The rotor of a 0.4 kW trolley motor (2.8 N m, 2.4 times that at starting) slides 1.5 mm outward to free its brake, creeps up to 3 mm inward with wear, and drives a reducer wheel of 120 teeth, module 1.25, shifted by -0.3, at 82.5 mm centres. Stations in mm from the motor's mounting face, outward: wheel -44 to -28; lip seals for 20 mm at -8 to -2 and 163 to 170; 20 mm bearing rings, 14 wide, at 2 and 145; rotor core, bore 27, 36 to 108; brake spring, 28.4 inside, up to a 25 mm thrust race at 130, which must also end the outward stroke; brake wheel, bore 16 with a 5 mm keyway, 179 to 203, reset inward by up to 7; then an M12 x 1.5 nut, 9 thick. The pinion end enters through the front seal; 2000 a year.

Twelve teeth are cut straight into the shaft, because a separate pinion that small would have no wall left round a bore. Their tips measure 18.3 mm, so they pass the 20 mm seal. The steps up to the two seal seats are a danger to the lips: a free lip measures about 19 mm, and the 0.4 mm chamfers begin at 19.2 mm. Both seals must go on over tapered sleeves, 20.2 mm outside and pushed up against the steps: one bored 18.4 mm for the teeth and closed in front of them by a rounded nose, as an open end that enters the lip would be under 0.3 mm thick; the other bored 16.1 mm for the brake wheel's seat, with a 1 mm chamfer to clear the fillet. They are 21 mm long on a 16 mm wheel and stay in full mesh through stroke and wear. I turn the shaft from 42CrMo4, hob the teeth and grind the seats. The neck behind the pinion is 12.4 mm thick: with the brake released, 393 N x 26.5 mm gives 56 MPa, and 134 MPa at starting. A 32 mm collar locates the core, which is pressed on. Under the spring the shaft steps from 26.5 to 24.8 mm at 128.5, so that this shoulder should meet the thrust race after 1.5 mm. As drawn it is no sure stop: it stands only 0.75 mm over the race's 25 mm bore, and the rounded corner of the race takes at least 0.6 mm of that. Before the shaft is made, the shoulder must move to 126.5, and a support washer of 25 x 35 x 2 mm must go between spring and race; a spring 2 mm shorter keeps its force. The brake wheel slides on a 15.94 mm seat with a 5 x 5 key, and the M12 end sets its place.

The part in CadQuery (millimetres):

```python
"""Travel motor shaft."""

from math import acos, cos, degrees, pi, radians, sin, tan
import cadquery as cq

FIT = 0.06  # off a spigot or a sliding seat
TIGHT = 0.04  # on a seat that is pressed
P6 = 0.03
GROUND = (2, 0.5, 0.5)  # width, depth and root radius of the undercut at a ground shoulder
RUN_OUT = (2, 1.1)  # width and depth of the relief of the thread
SHAFT_FILLET, KEYWAY_FILLET = 1, 0.5
EDGE = 0.4  # chamfer of the shaft's ends and seats

ROLLER = (20, 47, 14)  # NU204
THRUST_D = 25  # 51105
KEY_W, KEY_H, KEY_DEPTH, KEY_LENGTH = 5, 5, 3, 18

ROTOR_STROKE = 1.5
CORE = (36, 108)
SEAT_D = 27
FRONT_BEARING, THRUST_AT, REAR_BEARING = 2, 130, 145
HUB, WEAR, KEY_D = (179, 203), 7, 16
THREAD_D, NUT_T = 12, 9
TRAVEL_SEAL_T, TRAVEL_SEAL_GAP = 6, 4  # the gap is the room in which the rotor and its bearing ring follow a wearing lining
TRAVEL_NOSE = FRONT_BEARING - TRAVEL_SEAL_GAP - TRAVEL_SEAL_T
BRAKE_SEAL_GAP = 4
BRAKE_SEAL_T = 7

# Motor pinion
MODULE, TEETH, START, END, SHIFT, ANGLE = 1.25, 12, -46, -25, 0.3, 20
BACKLASH = 0.06 * MODULE


def polar(r, angle):
    return r * cos(radians(angle)), r * sin(radians(angle))


def teeth():
    """Involute teeth with sharp roots, the first on +x."""
    pitch_r = MODULE * TEETH / 2
    pressure = radians(ANGLE)
    base, tip = pitch_r * cos(pressure), pitch_r + MODULE * (1 + SHIFT)
    root = pitch_r - MODULE * (1.25 - SHIFT)
    thickness = pi * pitch_r / TEETH + 2 * SHIFT * MODULE * tan(pressure) - BACKLASH

    def half_angle(r):
        roll = acos(min(base / r, 1))
        return degrees(thickness / (2 * pitch_r) + tan(pressure) - pressure - tan(roll) + roll)

    radii = [root + share * (tip - root) for share in (0, 0.2, 0.45, 0.7, 1)]
    pitch = 360 / TEETH
    profile = cq.Workplane("XY", origin=(0, 0, START)).moveTo(*polar(root, -half_angle(root)))
    for k in range(TEETH):
        centre = k * pitch
        rising = [polar(r, centre - half_angle(r)) for r in radii]
        falling = [polar(r, centre + half_angle(r)) for r in reversed(radii)]
        profile = (
            profile.spline(rising[1:], includeCurrent=True)
            .lineTo(*falling[0])
            .spline(falling[1:], includeCurrent=True)
            .lineTo(*polar(root, centre + pitch - half_angle(root)))
        )
    return profile.close().extrude(END - START)


def shoulder_roots(*places):
    """Picks the circles with these radii and stations."""
    return lambda edge: edge.geomType() == "CIRCLE" and any(
        abs(edge.radius() - r) < 0.01 and abs(edge.Center().z - station) < 0.01 for r, station in places
    )


# Radii of the shaft's steps
nose_r = 12.4 / 2
bearing_r = (ROLLER[0] + P6) / 2
shoulder_r = (ROLLER[0] + 5) / 2
collar_r = (SEAT_D + 5) / 2
core_r = (SEAT_D + TIGHT) / 2
spring_r = (SEAT_D - 0.5) / 2
thrust_r = (THRUST_D - 0.2) / 2
hub_r = (KEY_D - FIT) / 2
thread_r = THREAD_D / 2

# Stations where they end
shaft_start = START - 1
nose_end = TRAVEL_NOSE - 2 * ROTOR_STROKE
front_end = FRONT_BEARING + ROLLER[2]
collar_start = CORE[0] - 6
spring_end = THRUST_AT - ROTOR_STROKE  # as drawn; with the support washer this step must end 2 mm sooner, at 126.5, to stop the stroke
brake_hub_end = REAR_BEARING + ROLLER[2] + BRAKE_SEAL_GAP + BRAKE_SEAL_T + 1
hub_end = HUB[1] - WEAR
shaft_end = HUB[1] + NUT_T + 4

relief_w, relief_depth, relief_root = GROUND
relief_end = relief_w + relief_depth
ground_r = bearing_r - relief_depth
core_ground_r = core_r - relief_depth

shaft = (
    cq.Workplane("XZ")
    .polyline([
        (0, shaft_start),
        (nose_r - EDGE, shaft_start),
        (nose_r, shaft_start + EDGE),
        (nose_r, nose_end),
        # front bearing
        (bearing_r - EDGE, nose_end),
        (bearing_r, nose_end + EDGE),
        (bearing_r, front_end - relief_end),
        (ground_r, front_end - relief_w),
        (ground_r, front_end),
        (shoulder_r, front_end),
        (shoulder_r, collar_start),
        (collar_r, collar_start),
        (collar_r, CORE[0]),
        # rotor core
        (core_ground_r, CORE[0]),
        (core_ground_r, CORE[0] + relief_w),
        (core_r, CORE[0] + relief_end),
        (core_r, CORE[1]),
        (spring_r, CORE[1]),
        (spring_r, spring_end),
        (thrust_r, spring_end),
        (thrust_r, REAR_BEARING),
        # rear bearing
        (ground_r, REAR_BEARING),
        (ground_r, REAR_BEARING + relief_w),
        (bearing_r, REAR_BEARING + relief_end),
        (bearing_r, brake_hub_end - EDGE),
        (bearing_r - EDGE, brake_hub_end),
        # brake wheel
        (hub_r, brake_hub_end),
        (hub_r, hub_end),
        # adjusting thread
        (thread_r - RUN_OUT[1], hub_end),
        (thread_r - RUN_OUT[1], hub_end + RUN_OUT[0]),
        (thread_r, hub_end + sum(RUN_OUT)),
        (thread_r, shaft_end - EDGE),
        (thread_r - EDGE, shaft_end),
        (0, shaft_end),
    ])
    .close()
    .revolve(360, (0, 0, 0), (0, 1, 0))
)
shaft = (
    shaft.edges()
    .filter(shoulder_roots((nose_r, nose_end), (shoulder_r, collar_start), (hub_r, brake_hub_end)))
    .fillet(SHAFT_FILLET)
)
shaft = (
    shaft.edges()
    .filter(shoulder_roots((ground_r, front_end), (core_ground_r, CORE[0]), (ground_r, REAR_BEARING)))
    .fillet(relief_root)
)

# Its straight flanks begin under the hub of a new wheel, and the nut of a worn one stays clear of its end.
brake_key_at = HUB[0] + (KEY_LENGTH - KEY_W) / 2
keyseat = (
    cq.Workplane("YZ", origin=(KEY_D / 2 - KEY_DEPTH, 0, brake_key_at))
    .slot2D(KEY_LENGTH, KEY_W, 90)
    .extrude(KEY_H)
    .faces("<X")
    .edges()
    .fillet(KEYWAY_FILLET)
)

result = shaft.union(teeth()).cut(keyseat)
```
